This toy robot's left forearm is also a truck's front mudguard and wheel carrier. Datum: elbow ball's centre; x outward, y back, z up, mm.

- Elbow: 11 ball on a 6 neck, pressed outward with 25 N by a pad in a separate inner cover; bends 90°, twists ±45°.
- Cover: ST2.2 screws at (y, z) −14, 0 (joint face x −8) and 3.6, −8.2; locating socket 2.7 at −21, −6.
- Hand: tongue 19.8 high, 12 wide, end radius 5.7, turning 90° about a vertical axis at x −9.3, y −55.5, mid-height z 0.3. Its steel pin is 2.5 × 32, head 3.1. O-rings stand proud of both tongue ends.
- Wheel: 47 × 18, axis y −38.7, z −11.5, inner rim x 2.5. Its 3 mm pin enters a fixed bore from x 3.8, 10.6 deep.
- Truck form: a chest tab, 2.2 thick at x −12, front edge y −25.4, lower edge z 17.3, bears on the forearm.
- Twist at the wrist: 0.34 N m.
- 60,000 a year.

Elbow, wrist and axle must keep their places relative to each other, so one ABS moulding carries all three. Slides in the tool form what the main opening cannot.

A 1.5 mm plate stands between wheel and elbow. The mudguard grows from it and leaves at least 0.9 mm round the tyre. The plate holds the outer half of the elbow's socket. This is relieved inside a 7.8 mm circle, so the ball bears on a wide ring, where the pad's 25 N brakes it best. The two screws stand on either side of the ball to take that thrust.

The hand turns in a fork with about 0.25 mm of play at each end, and ramps at its mouth squeeze the O-rings in. A rib 1.4 mm thick runs from the socket through a bulkhead to the fork, because the plate alone would bend under side loads on the hand.

The axle boss has a 2.96 mm bore for the 3 mm pin. A groove in the mudguard's back takes the chest tab with 0.15 mm of play.

The part in CadQuery (millimetres):

```python
"""Left forearm."""

import math
import cadquery as cq

WALL = 1.5
DRAFT, CORE_DRAFT = 0.7, 0.55  # degrees: on walls and bosses, on ribs and in bores
LEAN = 0.012  # DRAFT as a slope
LINE_W, LINE_DEEP, DOT_D = 0.6, 0.35, 1.9  # panel and circuit lines
PIN_GRIP = 0.04  # on a steel pin's plain diameter; its knurl bites 0.2 more
OPEN = -1  # in place of a wall's share: the hollow runs out through this facet
PILOT_D = 1.76
CLEAR_D = 2.4
HEAD_ROOM_D = 4.8
BOSS_D = 4.6
TOWER_D = 7.4
SEAT = 1.6
LEAD_IN = 0.3
SHOULDER = (49.5, 0, 153)
UPPER_ARM = 38
WRIST = (-9.3, -55.5, 0.3)  # from the elbow
FRONT_AXLE = (-38.7, -11.5)  # y, z from the elbow
BUMPER_POSE = (0, -7, 0, 7, 0)
TAB_X, TAB_T, TAB_Y, TAB_Z, TAB_PLAY = 37.5, 2.2, -30, 132.6, 0.15
ELBOW_BALL = 11
ELBOW_NECK = 6
NECK_PLAY = 0.2
INNER_X, PLATE_T, GUARD_AXIS, WHEEL_ROOM = -15.5, 1.5, (-44, -22), 0.9
GUARD = [(INNER_X, 45.8), (10, 45.4), (14, 42), (16.6, 36)]  # x, radius
GUARD_ROOM = [(INNER_X - 1, 44.3), (9.4, 43.9), (12.8, 41.1), (15.1, 35.6)]
FOREARM_FRONT, GUARD_BACK = -61.5, -18
GUARD_FACETS = [
    ((0, FOREARM_FRONT, 0), (LEAN, -1, 0)),
    ((0, FOREARM_FRONT, 11), (LEAN, -1, 0.24)),
    ((10.6, FOREARM_FRONT, 0), (0.7, -1, 0.06)),
    ((10, GUARD_BACK, 15), (-LEAN, 1, 0), OPEN),
    ((10, GUARD_BACK, 15), (0.5, 1, 0), OPEN),
    ((0, 0, -0.5), (LEAN, 0, -1), OPEN),
    ((0, GUARD_BACK, 12.5), (LEAN, 0.32, -1), OPEN),
]
FORK_Z, FORK_X, FORK_BACK, LUG_BOTTOM, BULKHEAD_Y, PIN_SHELF_Z = 10.2, -3.3, -49.5, -18.5, -27, 20
LUG_FACETS = [GUARD_FACETS[0], ((0, FOREARM_FRONT, -14.4), (-LEAN, -1, -0.8)), ((0, 0, LUG_BOTTOM), (-LEAN, 0, -1)), ((INNER_X, 0, 0), (-1, 0, 0)), ((PLATE_T, 0, 0), (1, 0, 0)), ((0, 0, 0), (0, 0, 1))]
LUG_ROOM = [(FOREARM_FRONT + 1.3, 3), (FOREARM_FRONT + 1.3, -13.9), (-57.5, LUG_BOTTOM + WALL), (-20, LUG_BOTTOM + WALL), (-20, 3)]  # y, z
LUG_SCOOP = (INNER_X - 3, -8, -16.2, -12.2)  # x, z
DISC_R, DIMPLE_R = 22.1, 16.2
GUARD_LINES = [[(7.1, -50.2), (7.1, -41), (4.6, -38), (4.6, -25)], [(0.4, -50.2), (0.4, -38), (1.6, -36), (1.6, -24)], [(-3.8, -43.8), (-3.8, -39), (-6.6, -39)],
               [(-8.3, -49), (-8.3, -44), (-6.6, -42), (-6.6, -34), (-3.6, -31), (-3.6, -23)], [(-11.4, -46.3), (-11.4, -43), (-8.3, -44)], [(-10.5, -31), (-10.5, -27), (-7.5, -24)], [(8, -33), (8, -22)]]  # x, y
FRONT_PANELS = [(-3.1, 6.8, 6.2, 10.6), (-3.1, 6.8, 1.4, 5.7)]  # x, z
GUARD_SLOT, GUARD_SLOT_Y = (10.2, 13.5, 13.8, 21), -53.5
ELBOW_R = 8
COVER_SCREW = (-14, 0)
COVER_PEG = (-21, -6)
COVER_BOSS = -8
SPINE_T = 1.4
SPINE_X = -7
ELBOW_SLOT = [(-3.3, 0), (-4.8, 12), (12, 12), (12, -3.6), (0, -3.3)]  # y, z
ELBOW_SCREW = (3.6, -8.2)
ELBOW_LUG_X = 4
ELBOW_SEAT_D = 7.8
FRONT_WHEEL = (47, 18, 31)
FRONT_WHEEL_X = PLATE_T + 1
SLEEVE_LONG = 15
END_PLAY = 0.2
AXLE_BOSS_D = 6
AXLE_PIN = (3, 26, 5.4, 1.2)
WRIST_PIN = (2.5, 32, 3.1, 0.8)


def box(u0, u1, v0, v1):
    return [(u0, v0), (u1, v0), (u1, v1), (u0, v1)]


def lines(start, end, paths, width=LINE_W, dot=DOT_D):
    """Round-ended lines; each starts at a round pad like a circuit track."""
    body = across("z", start).pushPoints([path[0] for path in paths]).circle(dot / 2).extrude(end - start)
    for path in paths:
        for a, b in zip(path, path[1:]):
            angle = math.degrees(math.atan2(b[1] - a[1], b[0] - a[0]))
            body = body.union(
                across("z", start)
                .center((a[0] + b[0]) / 2, (a[1] + b[1]) / 2)
                .slot2D(math.dist(a, b) + width, width, angle)
                .extrude(end - start)
            )
    return body


def across(axis, at):
    """The workplane across an axis: its coordinates are y, z across x; x, z across y; x, y across z."""
    name, origin = {"x": ("YZ", (at, 0, 0)), "y": ("XZ", (0, at, 0)), "z": ("XY", (0, 0, at))}[axis]
    return cq.Workplane(name, origin=origin)


def prism(axis, start, end, points, taper=0, corner=0):
    """An outline extruded from start to end along an axis, narrowing by taper degrees."""
    if corner:
        wire = cq.Wire.makePolygon([cq.Vector(*p) for p in points], close=True)
        profile = across(axis, start).placeSketch(cq.Sketch().face(wire).vertices().fillet(corner))
    else:
        profile = across(axis, start).polyline(points).close()
    return profile.extrude(start - end if axis == "y" else end - start, taper=taper)


def rod(axis, start, end, at, d, taper=0):
    """A round boss or bore, d across at its start."""
    end_r = d / 2 - abs(end - start) * math.tan(math.radians(taper))
    return turned(axis, at, [(0, start), (d / 2, start), (end_r, end), (0, end)])


def pilot(axis, start, deep, at):
    """The hole that a tapping screw cuts its thread in."""
    return rod(axis, start, start + deep, at, PILOT_D, CORE_DRAFT)


def turned(axis, at, profile):
    """A profile of (radius, place along the axis) revolved about that axis, x or z, through at."""
    if axis == "x":
        return cq.Workplane("XY", origin=(0, *at)).polyline([(s, r) for r, s in profile]).close().revolve(360, (0, 0), (1, 0))
    return cq.Workplane("XZ", origin=(*at, 0)).polyline(profile).close().revolve(360, (0, 0), (0, 1))


def ball(d):
    return cq.Workplane("YZ").sphere(d / 2)


def faceted(facets, inset=0):
    """A block trimmed to its facets; with inset, the room inside walls of that thickness."""
    block = cq.Workplane("XY").box(300, 300, 600)
    for at, out, *share in facets:
        face = cq.Workplane(cq.Plane(at, normal=out)).workplane(offset=-inset * (share[0] if share else 1))
        block = block.cut(face.rect(1000, 1000).extrude(500))
    return block


def sunk(body, shape, inward):
    """What a recess of even depth takes from a body's face."""
    return shape.cut(body.translate(inward))


def raised(body, shape, outward):
    """A panel of even height on a body's face."""
    return shape.intersect(body.translate(outward))


def mudguard(inset=0):
    profile = [(r + WALL - inset, x + WALL - inset if x > 0 else x) for x, r in GUARD_ROOM] if inset else [(r, x) for x, r in GUARD]
    guard = turned("x", GUARD_AXIS, [(0, profile[0][1]), *profile, (0, profile[-1][1])])
    return guard.intersect(faceted(GUARD_FACETS, inset))


def wheel_room(start=PLATE_T):
    return rod("x", start, 25, FRONT_AXLE, FRONT_WHEEL[0] + 2 * WHEEL_ROOM, -DRAFT)


def elbow_plate(low, high):
    """Straight edges from two corners to the round end about the elbow."""
    turn = [math.atan2(z, y) + way * math.acos(ELBOW_R / math.hypot(y, z)) for (y, z), way in ((low, 1), (high, -1))]
    ends = [(ELBOW_R * math.cos(a), ELBOW_R * math.sin(a)) for a in turn]
    return (
        cq.Workplane("YZ")
        .moveTo(*ends[0])
        .threePointArc((ELBOW_R, 0), ends[1])
        .lineTo(*high)
        .lineTo(*low)
        .close()
        .extrude(PLATE_T)
    )


def elbow_slot():
    return prism("x", -ELBOW_NECK / 2 - NECK_PLAY - 0.1, ELBOW_NECK / 2 + NECK_PLAY + 0.1, ELBOW_SLOT)


def tab_groove(grow=0):
    """In the back of the mudguard, for the chest's tab; with grow, the wall round it."""
    swing = math.radians(BUMPER_POSE[1])
    x, y, z = TAB_X - SHOULDER[0], TAB_Y - UPPER_ARM * math.sin(swing) - TAB_PLAY, TAB_Z - SHOULDER[2] + UPPER_ARM * math.cos(swing) - TAB_PLAY
    half = TAB_T / 2 + TAB_PLAY
    if grow:
        return prism("x", 16, INNER_X, box(BULKHEAD_Y - 0.5, GUARD_BACK, z - grow - 0.3, 26), CORE_DRAFT)
    flare = (26 - z) * math.tan(math.radians(2))  # the groove is wider at its top
    return prism("z", 26, z, box(x - half - flare, x + half + flare, y - flare, GUARD_BACK + 1 + flare), 2)


def guard_slot():
    return prism("y", -66, GUARD_SLOT_Y, box(*GUARD_SLOT), 1, corner=1.4)


def wrist_bores():
    """The wrist pin's holes, from above and from below."""
    x, y, z = WRIST
    d, _, head_d, _ = WRIST_PIN
    r = (d - PIN_GRIP) / 2
    return turned("z", (x, y), [(0, 30), (head_d / 2 + 0.2, 30), (head_d / 2 + 0.05, PIN_SHELF_Z), (r, PIN_SHELF_Z), (r, z), (0, z)]), rod("z", -25, z, (x, y), 2 * r)


AXLE_GRIP = AXLE_PIN[1] - SLEEVE_LONG - 2 * END_PLAY


def axle_seat(mouth, at):
    """The bore that an axle pin is pressed into, along x, until its tip meets the floor."""
    r = (AXLE_PIN[0] - PIN_GRIP) / 2
    return turned("x", at, [(0, mouth), (r + LEAD_IN, mouth), (r, mouth - 0.4), (r, mouth - AXLE_GRIP), (0, mouth - AXLE_GRIP)])


def make_left_forearm():
    skin, (wy, wz), front, z = mudguard(), FRONT_AXLE, FOREARM_FRONT + 0.6, WRIST[2]
    bulkhead = prism("x", 16, INNER_X, box(BULKHEAD_Y - 1.9, BULKHEAD_Y + 0.2, -25, 26), CORE_DRAFT)

    # Upper lug of the fork, pad under the pin's head, bulkhead and the floor of the slot; they run through to the skirt
    webs = (
        prism("x", 16, INNER_X, box(front, FORK_BACK + 0.8, z + FORK_Z - 0.3, z + FORK_Z + 1.7), CORE_DRAFT)
        .union(prism("x", 16, WRIST[0] - 4, box(front, WRIST[1] + 3.2, PIN_SHELF_Z - 1.9, 26), CORE_DRAFT))
        .union(bulkhead)
        .union(tab_groove(1.3))
        .union(prism("x", 16, GUARD_SLOT[0] - 1.2, box(front, GUARD_SLOT_Y + 1.3, z + FORK_Z + 1, 26), CORE_DRAFT))
        .intersect(mudguard(WALL / 2))
    )

    # Lower lug of the fork, boxed in
    lug = (
        faceted([*LUG_FACETS, ((0, BULKHEAD_Y - 0.8, 0), (0, 1, 0))])
        .cut(prism("x", INNER_X, 0, LUG_ROOM, CORE_DRAFT))
        .union(bulkhead.intersect(faceted([*LUG_FACETS[:-1], ((0, 0, 12), (-LEAN, 0, 1))])))
        .union(prism("x", PLATE_T / 2, INNER_X, box(front, FORK_BACK + 1, z - FORK_Z - 1.5, z - FORK_Z + 0.15), CORE_DRAFT))
    )

    arm = skin.cut(sunk(skin, lines(30, 14, GUARD_LINES), (0, 0, -LINE_DEEP)))
    for panel in FRONT_PANELS:
        arm = arm.union(raised(skin, prism("y", -66, -60, box(*panel), corner=0.6), (0, -0.35, 0)))
    arm = arm.cut(mudguard(WALL)).union(webs)
    arm = arm.cut(wheel_room()).cut(guard_slot()).cut(tab_groove()).union(lug)

    # Mouth of the fork, and its back wall, which stops the hand
    ramp = [(INNER_X - 1, FORK_Z + 1.1), (INNER_X + 2.4, FORK_Z - 0.4)]  # leads the O-rings in
    arm = (
        arm.cut(prism("y", FOREARM_FRONT - 1, FOREARM_FRONT + WALL + 0.4, box(INNER_X - 1, FORK_X, z - FORK_Z + 0.1, z + FORK_Z - 0.1)))
        .cut(prism("y", FOREARM_FRONT - 1, FOREARM_FRONT + 3, box(*LUG_SCOOP), corner=1.8))
        .cut(prism("y", FOREARM_FRONT + WALL + 0.3, FORK_BACK - 0.4, [(x, z + h) for x, h in ramp] + [(x, z - h) for x, h in ramp[::-1]]))
        .union(prism("x", PLATE_T / 2, INNER_X, box(FORK_BACK - 0.15, FORK_BACK + 1.5, z - FORK_Z - 1.7, z + FORK_Z + 0.3), CORE_DRAFT))
    )

    # Round backing of the wheel, with its rim, dimples and axle boss
    rim = turned("x", FRONT_AXLE, [(DISC_R - 3, 0.2), (DISC_R - 2.6, -0.9), (DISC_R - 1.4, -0.9), (DISC_R - 1, 0.2)])
    dimples = [(wy + DIMPLE_R * math.sin(math.radians(a)), wz - DIMPLE_R * math.cos(math.radians(a))) for a in (-42, -14, 14, 42)]
    boss_end = FRONT_WHEEL_X + FRONT_WHEEL[1] - WALL - SLEEVE_LONG - END_PLAY
    arm = (
        arm.union(rod("x", 0, PLATE_T, FRONT_AXLE, 2 * DISC_R))
        .union(rim.intersect(faceted([((0, 0, LUG_BOTTOM + 0.5), (0, 0, 1))])))
        .cut(across("x", -2).pushPoints(dimples).circle(3.6 / 2).extrude(2.5))
        .union(rod("x", boss_end, PLATE_T / 2, FRONT_AXLE, AXLE_BOSS_D, -DRAFT))
        .union(rod("x", boss_end - AXLE_GRIP - WALL, PLATE_T / 2, FRONT_AXLE, AXLE_BOSS_D, -DRAFT))
        .cut(axle_seat(boss_end, FRONT_AXLE))
    )

    # Outer half of the elbow's socket, relieved at its pole, and joined to the two screws that take the pad's thrust
    arm = (
        arm.union(elbow_plate((-24, -12.4), (-23, 4)))
        .union(ball(ELBOW_BALL + 2 * WALL + 0.8).intersect(prism("x", PLATE_T / 2, 10, box(-10, 10, -10, 10))))
        .union(rod("x", 0, ELBOW_LUG_X, ELBOW_SCREW, TOWER_D - 0.2, DRAFT))
        .union(prism("x", 1, SPINE_X, box(FORK_BACK + 1, -5.4, -SPINE_T / 2, SPINE_T / 2), CORE_DRAFT))
        .union(prism("x", 1, 5.4, box(COVER_SCREW[0] + 1.8, -3, -0.7, 0.7), DRAFT))
        .cut(ball(ELBOW_BALL))
        .cut(ball(ELBOW_BALL + 0.5).intersect(rod("x", 0, ELBOW_BALL, (0, 0), ELBOW_SEAT_D)))
        .cut(elbow_slot())
        .cut(rod("x", SEAT, 8, ELBOW_SCREW, HEAD_ROOM_D - 0.2, -DRAFT))
        .cut(rod("x", 0, SEAT, ELBOW_SCREW, CLEAR_D))
        .union(rod("x", COVER_BOSS, PLATE_T / 2, COVER_SCREW, BOSS_D, -DRAFT))
        .union(rod("x", -3, PLATE_T / 2, COVER_PEG, 2.4, -DRAFT))
        .cut(pilot("x", COVER_BOSS, PLATE_T - COVER_BOSS, COVER_SCREW))
    )
    for bore in wrist_bores():
        arm = arm.cut(bore)
    return arm


result = make_left_forearm()
```
